- Job: gives the upper bar of a monitor arm a clean face, and hides its pressed edges where people take hold of it.
- The bar is a steel channel, open below, 35.8 mm wide outside, with 3 mm outer bends. Measured from the line through its pivots, its top lies 13 mm up and its lower edges 21 mm down.
- The pivots are 240 mm apart. Screw heads, spring washers and rivets stand out from the sides there, up to 16 mm in diameter, and must stay free for adjustment.
- Each side of the bar has two round dimples, 70 and 170 mm from the rear pivot and 12 mm below the pivot line. They stand 1.1 mm proud, 6.2 mm wide at the foot and 4 mm at the top.
- It goes on from above by hand, after the bar's pivots are fitted, without tools.
- Load: only the grip of a hand.
- 60,000 a year.

The dimples are there to be snapped over, so the cover is a thin channel with four holes and no fasteners. It is moulded in black ABS with 1.4 mm walls, which spread far enough to pass the dimples.

It stands 0.25 mm off the bar at each side near the top, and opens by 0.6 degrees per side so that it leaves the mould. At the holes the dimples still engage by about 0.6 mm. The holes are 5.8 mm wide, and two slides core them.

Its ends are cut back at 45 degrees. The top starts 13.5 mm from each pivot and the lower edge, after its rounded corner, about 51 mm, which keeps the bolt, its springs and the rivet clear. The lower edge hangs 0.5 mm below the steel, so a hand meets plastic rather than a sheared edge.

The model, in OpenSCAD:

```openscad
// Link cover.

$fn = 96;

LINK_L = 240;
BOSS_X = 15.3;
SHEET = 1.5;
SIDE_PLAY = 0.1;
BUSH_T = 1;
TOP_HALF = BOSS_X + BUSH_T + SIDE_PLAY + SHEET;
TOP_WEB = 13;
TOP_SKIRT = 21;
DIMPLES = [[70, -12], [LINK_L - 70, -12]];
SNAP_HOLE = 5.8;
COVER_PLAY = 0.25;
COVER_T = 1.4;
COVER_RAKE = 25;
eps = 0.01;

function lean(depth, angle) = depth * tan(angle);

// A whole outline from its corners on the +x side.
function mirrored(half) = concat(
    half,
    [for (i = [len(half) - 1 : -1 : 0]) [-half[i].x, half[i].y]]
);

// Arc of radius r that rounds corner p between its neighbours a and b.
function fillet(a, p, b, r) =
    let (
        u = (a - p) / norm(a - p),
        v = (b - p) / norm(b - p),
        half_angle = acos(u * v) / 2,
        centre = p + (u + v) / norm(u + v) * r / sin(half_angle),
        mid = atan2(p.y - centre.y, p.x - centre.x),
        sweep = sign(cross(p - a, b - p)) * (180 - 2 * half_angle),
        steps = ceil($fn * abs(sweep) / 360)
    )
    [for (i = [0 : steps])
        let (t = mid + sweep * (i / steps - 0.5))
        centre + r * [cos(t), sin(t)]];

COVER_END = [
    [TOP_WEB - 1.5 - COVER_RAKE, 20],
    [TOP_WEB - 1.5 - COVER_RAKE, TOP_WEB - 1.5],
    [-TOP_SKIRT - 0.5 - COVER_RAKE, -TOP_SKIRT - 0.5]
];
COVER_SIDE = concat(
    COVER_END,
    [for (i = [2 : -1 : 0]) [-LINK_L - COVER_END[i].x, COVER_END[i].y]]
);

module cover_form(wall, extra = 0) {
    half = TOP_HALF + COVER_PLAY + wall;
    top = TOP_WEB + 0.05 + wall;
    low = -TOP_SKIRT - 5 - extra;
    foot = [half + lean(top - low, 0.6), low];
    polygon(mirrored(concat(
        fillet([-half, top], [half, top], foot, 2 * SHEET + wall),
        [foot]
    )));
}

module side() {
    rotate([90, 0, 90])
        linear_extrude(2 * 25, center = true)
            polygon([
                for (i = [0 : len(COVER_SIDE) - 1])
                    each (i == 2 || i == 3
                        ? fillet(COVER_SIDE[i - 1], COVER_SIDE[i], COVER_SIDE[i + 1], 10)
                        : [COVER_SIDE[i]])
            ]);
}

module snap_holes() {
    for (d = DIMPLES)
        translate([0, -d[0], d[1]])
            rotate([0, 90, 0])
                cylinder(d = SNAP_HOLE, h = 2 * 30, center = true);
}

module cover() {
    difference() {
        intersection() {
            rotate([90, 0, 0])
                linear_extrude(2 * (LINK_L + 20), center = true)
                    difference() {
                        cover_form(COVER_T);
                        cover_form(0, eps);
                    }
            side();
        }
        snap_holes();
    }
}

cover();
```
